Job: turn the rotation of a stainless M8 x 1.25 screw into the up-and-down movement of a mower's cutter carrier, 40 mm of travel, a few times a week for years. No one will grease it.

The carrier is plastic. Its bracket's top face is z = 0 on the screw's axis, with a 12.1 mm hole through it and two 2.3 mm pilot holes, 7.6 deep, at 9.3 mm either side of the axis. With the carrier at its lowest, fixed parts stand up to z −9.6 beneath. At its highest, the lid is 12.5 mm above the bracket. Thrust is 60 N in normal work and 120 N at most, in either direction. Annual need: 20,000.

Running dry on stainless calls for a different metal that doesn't gall, and free-cutting brass C360 also machines fast. The nut is turned, tapped and parted off in one chucking, so its thread is square to the flange.

The body is 11.5 mm across and goes 6 mm down into the bracket's hole with 0.3 clear all round. The two screws therefore fix its place, and it can settle on the lead screw's line before they are tightened. It ends 3.6 above the fixed parts.

A flange, 25 across and 3 thick, lies on the bracket. It is wide enough to carry the whole heads of two 2.9 mm screws at 9.3 from the axis. An upward push on the carrier goes straight into the flange; a downward pull on it goes through the screws, 60 N each at most.

Body and flange together give 9 mm of thread, about seven turns and 110 mm² of flank. At 120 N that is 1.1 MPa, low enough for slow wear.

CAD program (FreeCAD, mm):

```python
"""Lead nut. M8, with a flange for two screws"""

import FreeCAD as App
import Part
from FreeCAD import Vector

SMALL_CLEAR = 3.3
NUT_SCREW_X = 9.3
NUT_D = 11.5
NUT_BODY = 6
NUT_FLANGE_D = 25
NUT_FLANGE = 3

tip = Part.makeCone(NUT_D / 2 - 0.3, NUT_D / 2, 0.3, Vector(0, 0, -NUT_BODY))
body = Part.makeCylinder(NUT_D / 2, NUT_BODY - 0.3, Vector(0, 0, 0.3 - NUT_BODY))
flange = Part.makeCylinder(NUT_FLANGE_D / 2, NUT_FLANGE)
nut = flange.multiFuse([body, tip])

bore = Part.makeCylinder(4, NUT_BODY + NUT_FLANGE + 2, Vector(0, 0, -NUT_BODY - 1))
nut = nut.cut(bore)
for x in (NUT_SCREW_X, -NUT_SCREW_X):
    nut = nut.cut(Part.makeCylinder(SMALL_CLEAR / 2, NUT_FLANGE + 2, Vector(x, 0, -1)))

result = nut.removeSplitter()
Part.show(result)
```
